If a robot arm's waist overruns, a lug under its turret strikes this post, which stands in a curved pocket of the base and must push one of two crush tubes up to 32° round the waist axis. From that axis and the pocket's floor: the tubes are 15 mm square, centred on radius 73.5 mm, and begin 18° to each side of the post's middle; the pocket's walls are at radii 63 and 81.25 mm; a fixed cover lies 15.5 to 20.5 mm up, with a slot open outward from radius 68 mm, 37° to each side of the post's middle; the lug's flat flank arrives parallel to the post's centre plane and 5.5 mm from it, at radii 63.5 to 78.5 mm and from 22 mm up, under a turret 32 mm up. The tube folds at about 6.3 kN, from either side, in a dry, lightly greased space; 3,000 posts are needed a year.

The post takes force high up and passes it on low down, so it is a foot with a nose. The foot is a curved block, radius 66 to 81 mm, ±18° and 15 mm high, so it covers the whole end of either tube and slides along the outer wall.

The nose is 10 mm across the slot, which leaves 0.5 mm to its inner edge, and 11 mm thick, so both faces lie flat on the lug. It ends 29.5 mm up, 2.5 mm under the turret. With 6.3 kN at its very top, bending at its root is 6,300 × 14.5 / 200, about 460 MPa. That calls for quenched and tempered 42CrMo4.

The lug bears about 18 mm above the tube's middle, so the heel of the 46 mm foot lifts with some 2.5 kN. The cover must hold it, but the slot leaves only the foot's inner 2 mm, from radius 66 to 68 mm, under the cover there. That overlap needs a test.

Investment casting gives the curved foot and square nose in one piece. If they met in a sharp inside corner, just where the bending is worst, the casting could tear there or the blow start a crack. So a 1 mm radius runs all round the nose's root; at the cover's underside, 0.5 mm above the foot, this takes only 0.13 mm of the 0.5 mm to the slot's edge, and it still clears that edge when the heel lifts. Only the gate is ground, and zinc keeps off rust.

The model, in build123d:

```python
"""Stop post."""

import math
from build123d import *

def polar(r, degrees, about=(0, 0)):
    return about[0] + r * math.cos(math.radians(degrees)), about[1] + r * math.sin(math.radians(degrees))


BASE_H = 165
STOP_R = 73.5
STOP_FLOOR = 135.5
STOP_NOSE = (10, 11)
STOP_ROOT = 1  # the radius all round the nose's root, against tears and cracks
STOP_TUBE = 15
STOP_FOOT = 18
STOP_H = BASE_H - STOP_FLOOR


def sector(r0, r1, start, end):
    """The face between two radii and two angles."""
    with BuildSketch() as face:
        with BuildLine():
            Line(polar(r0, start), polar(r1, start))
            ThreePointArc(polar(r1, start), polar(r1, (start + end) / 2), polar(r1, end))
            Line(polar(r1, end), polar(r0, end))
            ThreePointArc(polar(r0, end), polar(r0, (start + end) / 2), polar(r0, start))
        make_face()
    return face.sketch


with BuildPart() as piece:
    extrude(sector(STOP_R - STOP_TUBE / 2, STOP_R + STOP_TUBE / 2, -STOP_FOOT, STOP_FOOT), STOP_TUBE)
    with BuildSketch(Plane.XY.offset(STOP_TUBE)):
        with Locations((STOP_R, 0)):
            RectangleRounded(*STOP_NOSE, 1)
    extrude(amount=STOP_H - STOP_TUBE)
    fillet(piece.faces().filter_by(Plane.XY).sort_by(Axis.Z)[-2].inner_wires()[0].edges(), STOP_ROOT)

result = piece.part
```
